- Joins two pipe ends in line and sets their distance. One sits in the tie that crowns a folding machine's bed, another in the bow that straightens its leaf and serves as its handle.
- Datum: the middle of the gap. Each pipe end has a plug with its face 18 mm from the datum, tapped M16 over 34 mm and open behind. One thread is right-handed, the other left-handed.
- An M16 lock nut, 8 mm thick, lies against the right-handed plug.
- Setting range: up to 1.5 mm from slack, in steps of about 0.5 mm, with a common spanner and without turning the pipes.
- In the bow, one person pulls across the joint with up to 250 N, midway between supports 462 mm apart. Two people grip outside those supports.
- 600 a year; used in damp containers.

Neither pipe can turn, so the piece has a right-hand and a left-hand M16 thread, and turning it draws both ends together. At 2 mm pitch a full turn moves them 4 mm, and an eighth of a turn gives the 0.5 mm step.

It is turned from hexagon bar, which supplies the spanner flats without milling. The hexagon is 24 mm across and 12 mm long. Between the plugs that leaves 12 mm free on one side, and 4 mm beside the lock nut on the other.

The whole piece is 92 mm long, so each thread goes 28 mm into its plug, 1.75 times its diameter.

The weakest place is the undercut beside the hexagon, 13 mm in diameter. A pull of 250 N puts 125 N × 225 mm = 28 N m there, or 130 MPa, before the pull of the truss itself is added. C45 leaves a margin for that. The finish is zinc plate 8 µm thick, since blackening alone soon rusts in a damp container, and a thick coat would fill the threads. The plate adds 0.032 mm to the thread's pitch diameter, and the threads are cut to 6g, which leaves 0.038 mm for it.

The model, in OpenSCAD:

```openscad
// Turnbuckle. M16, right-handed toward +z and left-handed toward -z.
// Threads cut to 6g, then zinc plated 0.008 thick.

$fn = 96;

ADJUSTER_THREAD = 16;
UNDERCUT = [1.5, 5, 30];  // depth, width, slope
UNDERCUT_R = 0.8;
BUCKLE_HEX = 12;
BUCKLE_LENGTH = 92;
ACROSS_FLATS = 24;
HEX_FACE = 0.95;  // the round face of a hexagon, as a share of its width across flats
eps = 0.01;

// A hexagon with its corners turned off at 30 degrees at both ends, down to a round face.
module hexagon(across, z0, z1) {
    face = HEX_FACE * across / 2;
    past = across / sqrt(3) + 0.1;
    rise = (past - face) * tan(30);
    intersection() {
        translate([0, 0, z0 - eps])
            cylinder(h = z1 - z0 + 2 * eps, r = across / sqrt(3), $fn = 6);
        rotate_extrude()
            polygon([[0, z0], [face, z0], [past, z0 + rise],
                     [past, z1 - rise], [face, z1], [0, z1]]);
    }
}

// An outside thread, undercut at its shoulder and chamfered to its root at its end.
module stem(d, shoulder, end) {
    depth = UNDERCUT[0];
    width = UNDERCUT[1];
    slope = UNDERCUT[2];
    root = d / 2 - depth;
    wall = root + UNDERCUT_R;
    rotate_extrude()
        polygon(concat(
            [[0, shoulder - eps],
             [0, end],
             [root, end],
             [d / 2, end - depth],
             [d / 2, shoulder + width],
             [root, shoulder + width - depth / tan(slope)]],
            [for (a = [180 : 5 : 270])
                [wall + UNDERCUT_R * cos(a), shoulder + UNDERCUT_R * (1 + sin(a))]],
            [[wall, shoulder - eps]]
        ));
}

union() {
    hexagon(ACROSS_FLATS, -BUCKLE_HEX / 2, BUCKLE_HEX / 2);
    for (side = [0, 1])
        mirror([0, 0, side])
            stem(ADJUSTER_THREAD, BUCKLE_HEX / 2, BUCKLE_LENGTH / 2);
}
```
